- Central body of a sealed servo; carries motor, gears and board. Origin: middle of the plan; z up from the servo's underside.
- Outline 40.4 × 20 mm, seams at z 4.5 and 18.5. Each cover has four M1.6 screws on 35.6 × 15.4 mm, an oval pilot of radius 8.8 and an O-ring gland of radius 9.35, end centres x ±10.3.
- x −10.3: bearing 4 × 9 × 4, z 9.4–13.4; output gear Ø16.1 above z 16.2.
- x 0.1: gear pin, foot Ø2.02, pressed in from above, 325 N sideways; wheel Ø14.4, z 13.8–14.6.
- x 8.35: motor Ø16 × 9, face z 12.2, pilot Ø3.98, screws at x 9.35, y ±5.25; bush Ø4.03, flange seat z 17.85, inside a turning bell of bore 6.9.
- Board screws: x 0.8, y ±6.5, face z 2.9. Cable ferrule pushes up there at x −14.6 to −12.4, y −4.9.
- Salt air, IP67. 1,500 a year.

Bearing, pin, motor and bush must line up, so one piece holds them all. It is milled from 6061 bar and anodised against salt. The deck with its upper seats is cut in one clamping.

Over the motor the deck is 1.4 mm thick. Lips, down to 0.52 mm thick behind their chamfered edges, run into both covers; they locate them and carry the O-rings, while the threads for the covers' screws stay outside the rings.

A 6.4 mm tower carries the bush and leaves 0.25 mm to the bell. One 4 mm bore runs through deck and tower, so the motor's pilot and the bush share an axis. A window 14.9 mm across and 1.3 mm high cuts the tower's foot and lets the wheel through.

The motor's pocket is 16.2 mm. Beside it a 7 mm wide passage gives an anvil room under the deck while the pin is pressed in. The lower room leaves a pedestal standing at z 2.9, on which the ferrule butts.

The model, in FreeCAD:

```python
"""Middle case."""

import math
import FreeCAD as App
import Part
from FreeCAD import Vector

CASE_L, CASE_W, CORNER_R = 40.4, 20, 1.5
LOWER_SEAM = 4.5
UPPER_SEAM = 18.5
EDGE_BREAK = 0.1
OUTPUT_X = -10.3
SCREW_X = 35.6
SCREW_Y = 15.4
SINK_D = 3.5
THREAD_D = 1.6
CORE_D = 1.25
CLEAR_D = 1.8
TOP_TAP, BOTTOM_TAP, BOARD_TAP, DRILL_PAST = 4.6, 5.9, 3.8, 0.7  # tapped depths
TAP_MOUTH_D = 1.9
OVAL_SPAN = -2 * OUTPUT_X
POCKET_R = 8.25
LIP_R = 8.77
UPPER_LIP_H = 1.8
LOWER_LIP_H = 1.6
LEAD_IN = 0.3
SMALL_LEAD_IN = 0.15
PIN_LEAD_IN = 0.1
FINE = 0.3
COARSE = 0.4
MOTOR_SHIFT = 0.55
COARSE_SHIFT = 0.4
MOTOR_PINION, FIRST_WHEEL = (FINE, 8, MOTOR_SHIFT), (FINE, 47, -MOTOR_SHIFT)
THIRD_PINION, OUTPUT_WHEEL = (COARSE, 13, COARSE_SHIFT), (COARSE, 39, -COARSE_SHIFT)
CENTRE_X = OUTPUT_X + COARSE * (THIRD_PINION[1] + OUTPUT_WHEEL[1]) / 2
MOTOR_X = CENTRE_X + FINE * (MOTOR_PINION[1] + FIRST_WHEEL[1]) / 2
DECK_UNDER, DECK = 12.2, 13.6
FIRST_W = 0.8
SECOND_W = 1.0
OUTPUT_W = 3.5
GEAR_GAP = 0.3
PIN_D = 2
BUSH_D = 4
BUSH_FLANGE_T = 0.3
BELL_WEB = 1.4
COLLAR_T = 0.15
FOOT_T = 0.2
TOWER_D, WINDOW_D = 6.4, 14.9
FIRST_Z = DECK + FOOT_T
SECOND_Z = FIRST_Z + FIRST_W + GEAR_GAP
OUTPUT_Z = SECOND_Z + SECOND_W + GEAR_GAP  # the third pinion's teeth start here too
BELL_TOP = OUTPUT_Z + OUTPUT_W
STUB_Z = BELL_TOP - BELL_WEB
TOWER_TOP, WINDOW_H = STUB_Z - COLLAR_T - BUSH_FLANGE_T, SECOND_Z - DECK
LOWER_BEARING = (4, 9, 4)
BEARING_SINK = 0.2
DECK_HOLE_D = 7.8
LOWER_SEAT_TOP = DECK - BEARING_SINK
LOWER_BEARING_Z = LOWER_SEAT_TOP - LOWER_BEARING[2]
MOTOR_POCKET_D = 16.2
MOTOR_SCREW_PITCH = 10.5
MOTOR_SCREW_OFFSET = 1
MOTOR_SINK = 0.4
CAVITY_END_X, CAVITY_TOP, CAVITY_R = -1.2, 8.7, 2.6
PEDESTAL_X, PEDESTAL_Y = -12.4, -2.4  # corner of the pedestal on which the lead's ferrule butts
PASSAGE_X, PASSAGE_W = -4.5, 7  # room for the anvil when the centre pin is pressed in
BOARD_SCREW_X, BOARD_SCREW_PITCH = 0.8, 13
LOWER_LIP_END = LOWER_SEAM - LOWER_LIP_H
CASE_SCREWS = [(sx * SCREW_X / 2, sy * SCREW_Y / 2) for sx in (-1, 1) for sy in (-1, 1)]
MOTOR_SCREWS = [(MOTOR_X + MOTOR_SCREW_OFFSET, s * MOTOR_SCREW_PITCH / 2) for s in (-1, 1)]
BOARD_SCREWS = [(BOARD_SCREW_X, s * BOARD_SCREW_PITCH / 2) for s in (-1, 1)]


def turned(*profile):
    """A body of revolution about z, from (diameter, z) corners."""
    points = [Vector(d / 2, 0, z) for d, z in profile]
    face = Part.Face(Part.makePolygon(points + points[:1]))
    return face.revolve(Vector(0, 0, 0), Vector(0, 0, 1), 360)


def oval(radius, bottom, top, span=OVAL_SPAN):
    """An upright slot-shaped block, centred on the z axis."""
    a = span / 2
    p1, p2 = Vector(-a, -radius, bottom), Vector(a, -radius, bottom)
    p3, p4 = Vector(a, radius, bottom), Vector(-a, radius, bottom)
    outline = Part.Wire([
        Part.LineSegment(p1, p2).toShape(),
        Part.Arc(p2, Vector(a + radius, 0, bottom), p3).toShape(),
        Part.LineSegment(p3, p4).toShape(),
        Part.Arc(p4, Vector(-a - radius, 0, bottom), p1).toShape(),
    ])
    return Part.Face(outline).extrude(Vector(0, 0, top - bottom))


def rounded_box(x1, x2, width, bottom, top, radius):
    """A box from x1 to x2, centred on y = 0, with rounded upright edges."""
    box = Part.makeBox(x2 - x1, width, top - bottom, Vector(x1, -width / 2, bottom))
    return box.makeFillet(radius, [e for e in box.Edges if e.BoundBox.ZLength > 1])


def chamfer_ends(block, size):
    """Chamfer all edges of the top and bottom faces of an upright block."""
    return block.makeChamfer(size, [e for e in block.Edges if e.BoundBox.ZLength < 1])


def point_length(drill):
    return drill / 2 / math.tan(math.radians(59))


def tapped_hole(mouth, way, depth):
    """The room of a blind M1.6 thread that starts at height mouth and runs up (1) or down (-1)."""
    drilled = depth + DRILL_PAST
    corners = [(0, 0), (TAP_MOUTH_D, 0), (THREAD_D, (TAP_MOUTH_D - THREAD_D) / 2), (THREAD_D, depth), (CORE_D, depth), (CORE_D, drilled), (0, drilled + point_length(CORE_D))]
    return turned(*[(d, mouth + way * z) for d, z in corners])


lip_top = UPPER_SEAM + UPPER_LIP_H
case = chamfer_ends(rounded_box(-CASE_L / 2, CASE_L / 2, CASE_W, LOWER_SEAM, UPPER_SEAM, CORNER_R), EDGE_BREAK)
case = case.fuse(chamfer_ends(oval(LIP_R, LOWER_LIP_END, lip_top), SMALL_LEAD_IN))  # both lips
case = case.removeSplitter()
case = case.cut(oval(POCKET_R, DECK, lip_top))  # gear room

# tower over the motor pinion
tower = Part.makeCylinder(TOWER_D / 2, TOWER_TOP - DECK, Vector(MOTOR_X, 0, DECK))
# window through which the first wheel meshes
tower = tower.cut(Part.makeCylinder(WINDOW_D / 2, WINDOW_H, Vector(CENTRE_X, 0, DECK)))
case = case.fuse(tower).removeSplitter()

# room above the board, which leaves the ferrule's pedestal standing
room_h = CAVITY_TOP - LOWER_LIP_END
room = Part.makeCylinder(POCKET_R, room_h, Vector(OUTPUT_X, 0, LOWER_LIP_END))
room = room.cut(Part.makeBox(2 * POCKET_R, POCKET_R, room_h, Vector(OUTPUT_X - POCKET_R, PEDESTAL_Y - POCKET_R, LOWER_LIP_END)))
room = room.fuse(rounded_box(PEDESTAL_X, CAVITY_END_X, 2 * POCKET_R, LOWER_LIP_END, CAVITY_TOP, CAVITY_R)).removeSplitter()
room = room.makeFillet(CAVITY_R, [e for e in room.Edges if e.BoundBox.ZLength > 1 and abs(e.CenterOfMass.y - PEDESTAL_Y) < 0.01])
case = case.cut(room)

# motor pocket, and the room under the centre pin
case = case.cut(Part.makeCylinder(MOTOR_POCKET_D / 2, DECK_UNDER - LOWER_LIP_END, Vector(MOTOR_X, 0, LOWER_LIP_END)))
case = case.cut(rounded_box(PASSAGE_X, MOTOR_X, PASSAGE_W, LOWER_LIP_END, DECK_UNDER, CAVITY_R))
case = case.removeSplitter()

# one bore for the motor's pilot and the tower bush
bore = turned((0, DECK_UNDER), (BUSH_D, DECK_UNDER), (BUSH_D, TOWER_TOP - SMALL_LEAD_IN), (BUSH_D + 2 * SMALL_LEAD_IN, TOWER_TOP), (0, TOWER_TOP))
case = case.cut(bore.translated(Vector(MOTOR_X, 0, 0)))

# press fit of the centre pin
pin_hole = turned((0, DECK_UNDER), (PIN_D, DECK_UNDER), (PIN_D, DECK - PIN_LEAD_IN), (PIN_D + 2 * PIN_LEAD_IN, DECK), (0, DECK))
case = case.cut(pin_hole.translated(Vector(CENTRE_X, 0, 0)))

# lower bearing seat
seat = LOWER_BEARING[1]
bearing_room = turned((0, CAVITY_TOP), (DECK_HOLE_D, CAVITY_TOP), (DECK_HOLE_D, LOWER_BEARING_Z), (seat, LOWER_BEARING_Z), (seat, DECK - LEAD_IN), (seat + 2 * LEAD_IN, DECK), (0, DECK))
case = case.cut(bearing_room.translated(Vector(OUTPUT_X, 0, 0)))

motor_hole = turned((0, DECK_UNDER), (CLEAR_D, DECK_UNDER), (CLEAR_D, DECK - MOTOR_SINK), (SINK_D, DECK - MOTOR_SINK), (SINK_D, DECK), (0, DECK))
for x, y in MOTOR_SCREWS:
    case = case.cut(motor_hole.translated(Vector(x, y, 0)))
for x, y in CASE_SCREWS:
    case = case.cut(tapped_hole(UPPER_SEAM, -1, TOP_TAP).translated(Vector(x, y, 0)))
    case = case.cut(tapped_hole(LOWER_SEAM, 1, BOTTOM_TAP).translated(Vector(x, y, 0)))
for x, y in BOARD_SCREWS:
    case = case.cut(tapped_hole(LOWER_LIP_END, 1, BOARD_TAP).translated(Vector(x, y, 0)))

result = case.removeSplitter()
Part.show(result)
```
